Near its tip, the floor leg of a pallet stacker narrows so that it finds its way into a pallet, and each side of that narrowing needs a wall; with two legs that is 600 walls a year. From the end of the leg's 4 mm folded flank, the wall turns inward by 7.5 degrees; the leg's top sheet, 80 mm above the floor, goes on for 85 mm but meets the wall only from 46 mm on, because its folded edge is round, and the flat flank begins 10 mm below the top. Below lies a floor plate with its top at 36 mm, which runs on to 230 mm and carries a sensor block from 168 mm on. With the forks down, a sensor lead crosses 120 mm from the flank's end, 74 mm above the floor, and a 100 kg person may stand on the plate's end, carried by two walls.

The wall ties the top sheet to the floor plate and stiffens the tip. It is cut flat by laser from 4 mm S355 and welded along both.

It is 44 mm high, from the plate to the top sheet. The first 46 mm of its top edge slopes up from 10 mm below, following the end of the fold. Past the top sheet the edge drops by 12 mm to 68 mm above the floor, which leaves the sensor lead 6 mm of air. The wall is 160 mm long and ends about 9 mm short of the sensor block.

The lowered part is the weakest. A person at the plate's end stands 125 mm beyond it, and two walls 32 mm high see 1,000 x 125 / 1,365 = 92 MPa, with the floor plate's help left out.

CAD program (build123d, mm):

```python
"""Toe nose. It runs along x from the toe's flank, and its top is at y = 0."""

import math
from build123d import *

def sin(degrees):
    return math.sin(math.radians(degrees))


def cos(degrees):
    return math.cos(math.radians(degrees))


TOE_T = 4
TOE_BEND = 6
TOE_X = -1095
TOE_Z = (30, 80)
TOE_KNEE, TOE_TAPER, TOE_NOSE_L, TOE_NOSE_DROP = -1010, 7.5, 160, 12
TONGUE_T = 6


def outline(corners):
    """A face through corners (x, y) or (x, y, radius)."""
    face = Face(Wire.make_polygon([c[:2] for c in corners]))
    for c in corners:
        if len(c) > 2 and c[2]:
            face = face.fillet_2d(c[2], [face.vertices().sort_by_distance((*c[:2], 0))[0]])
    return face if face.normal_at().Z > 0 else -face


low, web = TOE_Z[0] + TONGUE_T - TOE_Z[1], (TOE_KNEE - TOE_X) / cos(TOE_TAPER)
with BuildPart() as nose:
    with BuildSketch():
        add(outline([(0, low), (TOE_NOSE_L, low), (TOE_NOSE_L, -TOE_NOSE_DROP, 3), (web + 20, -TOE_NOSE_DROP, 10), (web, 0), (TOE_BEND / sin(TOE_TAPER), 0), (0, -TOE_BEND - TOE_T)]))
    extrude(amount=TOE_T / 2, both=True)

result = nose.part
```
